Two plastic shells, a hood above and a sleeve below, enclose a robot's wrist camera, and this part lines them up and passes a push of up to 150 N on them into a metal shelf. Taking the camera's axis as centre, the shelf is 36 mm wide and has M3 threads at ±19 and ±14 mm, into which threaded posts clamp the part; each shell has a rebate of 63.6 x 71.6 mm with 24.8 mm corners, 1.4 mm deep in the hood and 1 mm in the sleeve, and a sponge seal needs 1 mm between the shells. The camera body, 26 mm square, passes through to the shelf, as do cables from a 10 mm hole 19 mm to one side. On the other side, at 18.5 and ±5.5 mm, the heads of the two M3 cap screws that hold the hood, 5.5 mm across and 3 mm high, stand under the shelf; 1,000 plates are needed a year.

Everything here happens in one flat outline, so the part is laser cut from 5052-H32 sheet and deburred.

The thickness follows from the seam: 1 mm in each rebate, which leaves 0.4 mm of air in the hood's, and 1 mm for the seal make 3 mm. The outline is 63.1 x 71.1 mm, which leaves 0.25 mm of play all round, enough for moulded and painted shells to slip on while they still line up.

One window serves camera and cables. A 27.5 mm square clears the camera by 0.75 mm a side, and a slot of 49 x 18 mm across it reaches the cable hole. The slot runs equally far to both sides: its other end clears the hood's two screw heads by 0.75 mm, and the plate cannot be fitted the wrong way round. At least 3 mm of metal remains between the window and the four 3.4 mm screw holes.

The part in CadQuery (millimetres):

```python
"""Pod plate. It centres hood and sleeve and takes a knock on them into the bracket"""

import cadquery as cq

CLEARANCE = {3: 3.4, 4: 4.5, 5: 5.5, 10: 11}
DUCT_D = 10
POD_X, POD_SIZE, POD_CORNER = 84, (66, 74), 26
POD_PLATE_T, POD_RIM, POD_PLAY = 3, 1.2, 0.25
POD_POSTS = [(POD_X + x, y) for x in (-19, 19) for y in (-14, 14)]
CAMERA = (26, 26, 48)
SHELF_DUCT_X = 65


def pod_outline(inset):
    return (
        cq.Sketch()
        .rect(POD_SIZE[0] - 2 * inset, POD_SIZE[1] - 2 * inset)
        .vertices()
        .fillet(POD_CORNER - inset)
    )


plate = (
    cq.Workplane("XY")
    .placeSketch(pod_outline(POD_RIM + POD_PLAY))
    .extrude(POD_PLATE_T)
    .faces(">Z")
    .workplane(origin=(0, 0, 0))
    .pushPoints([(x - POD_X, y) for x, y in POD_POSTS])
    .hole(CLEARANCE[3])
)

window = (
    cq.Workplane("XY")
    .rect(CAMERA[0] + 1.5, CAMERA[1] + 1.5)
    .extrude(POD_PLATE_T)
    .union(
        cq.Workplane("XY")
        .rect(2 * (POD_X - SHELF_DUCT_X) + DUCT_D + 1, 18)
        .extrude(POD_PLATE_T)
    )
    .edges("|Z")
    .fillet(1.5)
)

result = plate.cut(window)
```
